- This part forms the true seat for a linear rail on the flat side of a welded steel mast that is not straight enough by itself.
- The rail: 20 mm wide, 2,200 mm long, M5 screws every 60 mm, the first 20 mm from its end.
- The rail's base must lie 5 mm off the mast's face.
- Runner blocks pass 4.5 mm above the rail's base and overhang the rail on both sides.
- Load: two blocks, 300 mm apart and each with a steel body 50 mm long, push the rail sideways with up to 4 kN each, one toward each edge. A second rail on the mast's other side, on the same seat turned round, shares the load.
- Two to a machine, 120 a year.

A rail is only as straight as its seat, and welding bends whatever is finished first. So the strip is S235 flat bar, sawn and welded to the mast, and only then milled. The bar is bought 10 mm thick, 2 mm more than the finished shoulder, so that the shoulder's top is milled true as well. Left as rolled, it would follow the mast's bow, and 1.5 mm of bow would bring it up against the blocks.

It is 25 mm wide: 20 mm of seat for the rail and 5 mm of shoulder along one edge. The seat is milled to 5 mm, as the rail's position asks. The shoulder stands 3 mm above it, which leaves 1.5 mm under the passing blocks.

One of the two pushes goes into that shoulder. Over one block's length the pressure is 4,000 / (3 x 50) = 27 MPa. The opposite push is held by the grip of the screws, and by the other rail's shoulder, which faces the other way.

The 37 M5 holes follow the rail's pitch. They are tapped right through, on into the mast's wall, because 5 mm alone is a short thread.

The part in CadQuery (millimetres):

```python
"""Rail strip."""

import cadquery as cq

RAIL_PITCH = 60
# size 20, flanged blocks
LIFT_RAIL_W = 20
LIFT_RAIL_HOLES = 37
LIFT_RAIL_END = 20
RAIL_Z = 510
STRIP_W = 25
STRIP_SEAT = 5
STRIP_SHOULDER = 8

RAIL_HOLE_Z = [RAIL_Z + LIFT_RAIL_END + k * RAIL_PITCH for k in range(LIFT_RAIL_HOLES)]
STRIP_L = RAIL_HOLE_Z[-1] + LIFT_RAIL_END - RAIL_Z


def make_rail_strip():
    """It runs along x from the rail's lower end, and lies on the column at z = 0."""
    edge = LIFT_RAIL_W / 2
    return (
        cq.Workplane("YZ")
        .polyline([
            (-edge, 0),
            (STRIP_W - edge, 0),
            (STRIP_W - edge, STRIP_SHOULDER),
            (edge, STRIP_SHOULDER),
            (edge, STRIP_SEAT),
            (-edge, STRIP_SEAT),
        ])
        .close()
        .extrude(STRIP_L)
        .copyWorkplane(cq.Workplane("XY"))
        .pushPoints([(z - RAIL_Z, 0) for z in RAIL_HOLE_Z])
        .circle(5 / 2)
        .cutBlind(STRIP_SEAT)
    )


result = make_rail_strip()
```
